Wheel rim for a 0.8 kg classroom robot. It carries a soft tyre and takes its drive from a plastic axle. Pupils push it on by hand, and it must not come off while driving.

Datum: the wheel's middle plane; outward is positive.

- Tyre: 52 mm across and 20 mm wide. Its two beads have a bore of 33.8 mm, want about 2% of stretch, and measure 16.8 mm over their outer sides. They can be stretched over 37 mm.
- Axle: a cross section of 4.65 mm over the tips, with 1.8 mm webs, from −11.1 to −3.1 mm. Then two springy prongs, 3.75 mm across, up to 4.8 mm, where barbs 4.65 mm across begin. The tip ends at 6.5 mm.
- A spacer on the axle ends at −11.2 mm.
- Torque up to 0.35 N m if one wheel takes all of its side's drive.
- Yearly need: 80,000.

I start from the tyre. Its seat is 34.6 mm across, which stretches the beads by 2.4%. Flanges of 37 mm stand 16.8 mm apart and keep the beads in place. Since the flanges overhang the seat, two slides form it.

The hub begins at −11 mm. Its first 8 mm are a cross hole, whose flanks take the torque: 350 N mm at about 1.6 mm radius is 55 N a flank. Because of the draft, only the axle's last 1.8 mm bear at first, on 1.2 x 1.8 = 2.2 mm² a flank. That is 25 MPa, and ABS yields at about 40. The hole is drafted and grips the axle only at its floor, so a thumb can push the wheel on. Beyond it the prongs pass a 3.85 mm hole and snap out behind a step at 4.6 mm. The tip stays sunk in the hub, where nothing can knock it loose.

A 2 mm web with six windows joins hub and seat, and saves ABS and cooling time. The mould's halves meet in the web.

The model, in CadQuery:

```python
"""Rim."""

import math
import cadquery as cq

DRAFT = 0.6
PRONG_HOLE = 3.85
AXLE_D, AXLE_WEB, AXLE_GRIP = 4.65, 1.8, 0.04  # 4.78 in the standard, less for running clearance
TYRE_WIDE = 20
RIM_D, RIM_SEAT_D, RIM_FLANGE, RIM_WALL, RIM_DISH, RIM_WEB = 37, 34.6, 1.2, 1.6, 4, 2
RIM_WINDOWS, HUB_D, HUB_RING_D, HUB_IN, HUB_GRIP = 6, 7.6, 10.4, 11, 8


def lean(depth):
    return abs(depth) * math.tan(math.radians(DRAFT))


def turned(*profile):
    """A round body about Z from (radius, z) corners."""
    return cq.Workplane("XZ").polyline(profile).close().revolve(360, (0, 0), (0, 1))


def post(d, z0, z1):
    """A round boss or core pin, d across at z0, narrowing by the draft toward z1."""
    return turned((0, z0), (d / 2, z0), (d / 2 - lean(z1 - z0), z1), (0, z1))


def cross(grip, z0, height):
    """The core of the hole which holds the cross axle, narrowing by the draft upward from z0."""
    base = cq.Workplane("XY", origin=(0, 0, z0))
    web = base.rect(2 * AXLE_D, AXLE_WEB - grip).extrude(height, taper=DRAFT)
    web = web.union(base.rect(AXLE_WEB - grip, 2 * AXLE_D).extrude(height, taper=DRAFT))
    return web.intersect(post(AXLE_D - grip, z0, z0 + height))


HUB_CATCH = TYRE_WIDE / 2 - 0.4 - RIM_DISH - 1


def make_rim():
    half, seat, inside = TYRE_WIDE / 2 - 0.4, RIM_SEAT_D / 2, RIM_SEAT_D / 2 - RIM_WALL
    face = half - RIM_DISH
    rim = turned(
        (seat, -half + RIM_FLANGE), (RIM_D / 2, -half + RIM_FLANGE), (RIM_D / 2 - 0.1, -half),
        (inside + 0.3, -half), (inside, face - RIM_WEB), (HUB_D / 2 + 0.2, face - RIM_WEB),
        (HUB_D / 2, -HUB_IN), (0, -HUB_IN), (0, HUB_CATCH), (2.6, HUB_CATCH), (2.7, face + 1.6),
        (HUB_D / 2, face + 1.6), (HUB_D / 2, face + 0.6), (HUB_RING_D / 2 - 0.9, face + 0.6),
        (HUB_RING_D / 2 - 0.9, face + 1.2), (HUB_RING_D / 2, face + 1.2), (HUB_RING_D / 2 + 0.4, face),
        (inside - 0.9, face), (inside, face + 0.9), (inside + 0.3, half - RIM_FLANGE),
        (inside + 1.2, half), (RIM_D / 2 - 0.1, half), (RIM_D / 2, half - RIM_FLANGE),
        (seat, half - RIM_FLANGE),
    )

    window = (
        cq.Workplane("XY", origin=(0, 0, face - RIM_WEB))
        .polyline([(6.4, -1.3), (13.8, -4.4), (13.8, 4.4), (6.4, 1.3)]).close()
        .extrude(RIM_WEB)
        .edges("|Z").fillet(1.4)
    )
    for i in range(RIM_WINDOWS):
        rim = rim.cut(window.rotate((0, 0, 0), (0, 0, 1), i * 360 / RIM_WINDOWS))

    ribs = (  # a raised rib on each spoke
        cq.Workplane("XY", origin=(0, 0, face))
        .polarArray(10.2, 180 / RIM_WINDOWS, 360, RIM_WINDOWS)
        .rect(10.2, 1.1)
        .extrude(0.5)
    )
    rim = rim.union(ribs)

    rim = rim.cut(cross(AXLE_GRIP - 2 * lean(HUB_GRIP), -HUB_IN, HUB_GRIP))
    return rim.cut(post(PRONG_HOLE + 2 * lean(HUB_CATCH + HUB_IN - HUB_GRIP), HUB_CATCH, HUB_GRIP - HUB_IN))


result = make_rim()
```
